- Fixed half of the joint on which a spraying drone's arm folds.
- Datum: arm axis at the joint plane; x along the arm, y toward the fold.
- Frame pad at x −65: four M6 at y ±38, z ±18, and a 44 mm locating bore. Cables and hose need a 38 mm passage.
- The arm's ears, 17 mm in radius, fill z 23.2 to 33.2 on both sides and turn through 121° on two 14 mm pins at y 18. Each pin's shank ends at z ±42.5, under a 17 mm washer and nut.
- The arm's stop face lands at x 0, from y −31.
- A latch bolt with a 7 mm thick eye swings on a 6 mm pin at x −26.5, y −46, and pulls 3.2 kN. An M8×1 sensor at x −8 faces it.
- Peak load: 500 N across the arm, 680 mm out; about 6 kN a pin.
- Outdoors, in pesticide; 12,000 a year.

Two cheeks must hold short pins while the middle stays open for cables. That makes a box open toward the arm and the fold, which draws along the arm from a die; a slide on either side forms the pin bosses, which stand proud of the cheeks. A380 suits the shape and the 12,000 a year.

The cheeks start at z 33.5, which leaves 0.3 mm beside the arm's ears, and are 6 mm thick at the joint. Bosses thicken them to the washer seat at 53.5, so each pin bears on 20 mm: 6,000 / (14 × 20) = 21.4 MPa on average. But the pin is held at one end only, and the ear loads it at z 28.2, which is 15.3 mm from the middle of its seat. With a stiff pin, the bore's inner edge then sees 21.4 × (1 + 6 × 15.3 / 20) = 120 MPa, under A380's yield of about 160 MPa. Washer seats at 42.5, where the brief's pins end, would leave 9 mm for each: 48 MPa on average, but 48 × (1 + 6 × 9.8 / 9) = 360 MPa at the edge, so the bores would give way at peak load and the pins work loose. The pins' designer is therefore asked for shanks 11 mm longer, which end at z ±53.5. With head and thread such a pin is 46.6 mm long, and the arm's ears stand 46.4 mm apart, so it goes in at a slant from the open side and straightens once its M8 end is in the ear. Gussets 5 mm thick and 40 mm long tie the cheeks' free edges to the 8 mm flange.

The inside corners have a 16 mm radius, which puts metal behind the stop face. Two lugs hold the latch pin on either side of the bolt's eye.

Both pin holes are reamed in line in one set-up, since the arm turns on both. The locating spigot and cable bore are cast, and the fork is powder coated.

CAD program (build123d, mm):

```python
"""Hinge fork."""

import math
from functools import cache
from build123d import *

DRAFT = 1
CORE_DRAFT = 1.5
CLEAR = {3: 3.4, 4: 4.5, 5: 5.5, 6: 6.6, 8: 8.2, 12: 12.4}
FORK_L, FORK_FLANGE, FORK_HALF, FORK_SCREW = 65, 8, 43, (38, 18)
PILOT_D, CABLE_BORE = 44, 38
HINGE_HALF, HINGE_WALL, PIN_Y, EAR_R = 31, 4, 18, 17
EAR_EDGE = PIN_Y + EAR_R
FORK_CORNER = 16  # this inside round backs the arm's stop face
CHEEK_IN, CHEEK_OUT, CHEEK_BOSS, CHEEK_SEAT, CHEEK_SPOT_D, CHEEK_DRAFT = 33.5, 39.5, (35, 54), 53.5, 34, 0.6  # 20 mm hold each pin, which is loaded beyond its seat
GUSSET_Y, GUSSET_L, GUSSET_T = 39, 40, 5  # from the fork's flange to the free edge of each cheek
PIN_D = 14
SENSOR_X = -8
LATCH_Y = -46
LATCH_PIVOT = -26.5
LATCH_HALF = 10
LATCH_SLOT = 3.9
LOW = (Align.CENTER, Align.CENTER, Align.MIN)
HIGH = (Align.CENTER, Align.CENTER, Align.MAX)


def tan(degrees):
    return math.tan(math.radians(degrees))


def corners(x, y):
    return [(x, y), (-x, y), (-x, -y), (x, -y)]


def outline(points, plane=Plane.XY):
    """A sketch of one polygon that faces along its plane's normal."""
    turning = sum(a[0] * b[1] - a[1] * b[0] for a, b in zip(points, [*points[1:], points[0]]))
    with BuildSketch(plane) as sketch:
        Polygon(*(points if turning > 0 else points[::-1]), align=None)
    return sketch.sketch


def turned(points, at=(0, 0), mode=Mode.ADD):
    """Revolves (r, z) points about an upright axis."""
    revolve(outline(points, Plane((*at, 0), (1, 0, 0), (0, -1, 0))), Axis((*at, 0), (0, 0, 1)), mode=mode)


def rod(at, along, diameter, length, mode=Mode.ADD):
    with Locations(Plane(at, z_dir=along)):
        Cylinder(diameter / 2, length, align=LOW, mode=mode)


def pad(plane, u, v, height, draft=DRAFT, radius=0, mode=Mode.ADD):
    """A drafted rectangle between two values on each axis of a plane."""
    with BuildSketch(plane) as sketch:
        with Locations((sum(u) / 2, sum(v) / 2)):
            Rectangle(abs(u[1] - u[0]), abs(v[1] - v[0]))
        if radius:
            fillet(sketch.vertices(), radius)
    drafted(sketch.sketch, height, draft, mode)


def drafted(sketch, height, draft=DRAFT, mode=Mode.ADD):
    """Extrudes a sketch to either side, narrowing as it goes."""
    for face in sketch.faces():
        extrude(face if height > 0 else -face, abs(height), taper=draft, mode=mode)


def hole(at, along, d, depth, **more):
    return {"at": tuple(Vector(at)), "along": tuple(Vector(along).normalized()), "d": d, "depth": depth, **more}


def drill(holes):
    """Cuts drilled holes with their points; threads stand at the major diameter."""
    cuts = []
    for h in holes:
        r, depth, axis = h["d"] / 2, h["depth"], Plane(h["at"], z_dir=h["along"])
        point = r / tan(59)
        mouth = [(h["tap"] / 2, 0), (h["tap"] / 2, h["tap_depth"]), (r, h["tap_depth"])] if "tap" in h else [(r, 0)]
        section = Plane(h["at"], axis.x_dir, -axis.y_dir)
        cuts.append(revolve(outline([(0, 0), *mouth, (r, depth), (0, depth + point)], section), Axis(h["at"], h["along"]), mode=Mode.PRIVATE))
    add(cuts, mode=Mode.SUBTRACT)


def spot(frame, x=0, y=0, z=0):
    """Where a point of a frame lies."""
    return (frame * Pos(x, y, z)).position


def way(frame, x=0, y=0, z=0):
    """Where a direction of a frame points."""
    return (spot(frame, x, y, z) - frame.position).normalized()


def facing(at, z_dir, x_dir=None):
    return Plane(at, x_dir=x_dir, z_dir=z_dir).location


def hinge_ear(inner, outer, toward):
    """The half-round of an ear that reaches across the joint plane."""
    with BuildPart() as ear:
        pad(Plane.YZ, (PIN_Y - 20, PIN_Y + 20), (inner, outer), toward * (EAR_R + 2))
        with Locations((0, PIN_Y)):
            Cylinder(EAR_R, 100, mode=Mode.INTERSECT)
    return ear.part


@cache
def fork_casting():
    back, length = Plane.YZ.offset(-FORK_L), FORK_L - FORK_FLANGE
    shoulder, grown = Plane.YZ.offset(-length), length * tan(CHEEK_DRAFT)
    (foot, top), core = CHEEK_BOSS, PIN_D / 2 - 0.6
    cored_boss = [(0, foot), (EAR_R + 0.5, foot), (EAR_R + 0.2, top - 1.2), (EAR_R - 1, top), (core, top), (core - 0.4, foot + 1), (0, foot + 1)]
    gusset = [(-length, PIN_Y), (-length, GUSSET_Y), (GUSSET_L - length, EAR_EDGE - 3), (GUSSET_L - length, PIN_Y)]
    with BuildPart() as fork:
        pad(back, (LATCH_Y - 9, FORK_SCREW[0] + 9), (-FORK_HALF, FORK_HALF), FORK_FLANGE, 2, 20)
        with BuildSketch(shoulder) as body:
            with Locations(((EAR_EDGE - HINGE_HALF) / 2, 0)):
                Rectangle(HINGE_HALF + EAR_EDGE + 2 * grown, 2 * (CHEEK_OUT + grown))
            fillet(body.vertices().group_by(Axis.X)[0], FORK_CORNER + HINGE_WALL)
            fillet(body.vertices().group_by(Axis.X)[-1], 6)
        drafted(body.sketch, length, CHEEK_DRAFT)
        for side in (1, -1):
            add(hinge_ear(side * CHEEK_IN, side * (CHEEK_BOSS[0] + 0.5), 1))
            with BuildPart():
                pad(shoulder, (PIN_Y, 2 * HINGE_HALF), (side * (CHEEK_IN - 2), side * (CHEEK_IN + GUSSET_T)), GUSSET_L, CHEEK_DRAFT)
                extrude(outline(gusset), CHEEK_OUT, both=True, mode=Mode.INTERSECT)
            turned([(r, side * z) for r, z in cored_boss], (0, PIN_Y))
            pad(shoulder, (LATCH_Y - 7.5, -HINGE_HALF + 2), (side * (LATCH_SLOT - 0.3), side * (LATCH_HALF + 0.9)), length + LATCH_PIVOT + 8, CORE_DRAFT)
        pad(Plane.YZ, (HINGE_WALL - HINGE_HALF, 2 * HINGE_HALF), (-CHEEK_IN, CHEEK_IN), -length, CHEEK_DRAFT, FORK_CORNER, Mode.SUBTRACT)
        with Locations(back):
            Cone(PILOT_D / 2 - 0.3, PILOT_D / 2 - 0.1, 3, align=HIGH)
            Cone(CABLE_BORE / 2, CABLE_BORE / 2 + 0.15, FORK_FLANGE, align=LOW, mode=Mode.SUBTRACT)
            Cone(CABLE_BORE / 2 + 0.2, CABLE_BORE / 2, 3, align=HIGH, mode=Mode.SUBTRACT)
    return fork.part


SENSOR_SEAT = facing((SENSOR_X, SENSOR_X * tan(CHEEK_DRAFT) - HINGE_HALF, 0), (tan(CHEEK_DRAFT), -1, 0), (1, tan(CHEEK_DRAFT), 0))
FORK_HOLES = [*(hole((-FORK_L, y, z), (1, 0, 0), CLEAR[6], FORK_FLANGE + 1) for y, z in corners(*FORK_SCREW)),
              hole(SENSOR_SEAT.position, way(SENSOR_SEAT, z=-1), 7, HINGE_WALL + 5, tap=8, tap_depth=HINGE_WALL + 3, pitch=1)]

with BuildPart() as fork:
    add(fork_casting())
    with Locations((0, PIN_Y)):
        Hole(PIN_D / 2)
    with Locations((LATCH_PIVOT, LATCH_Y)):
        Hole(3)
    for side in (1, -1):
        rod((0, PIN_Y, side * CHEEK_SEAT), (0, 0, side), CHEEK_SPOT_D, 2, Mode.SUBTRACT)
    drill(FORK_HOLES)

result = fork.part
```
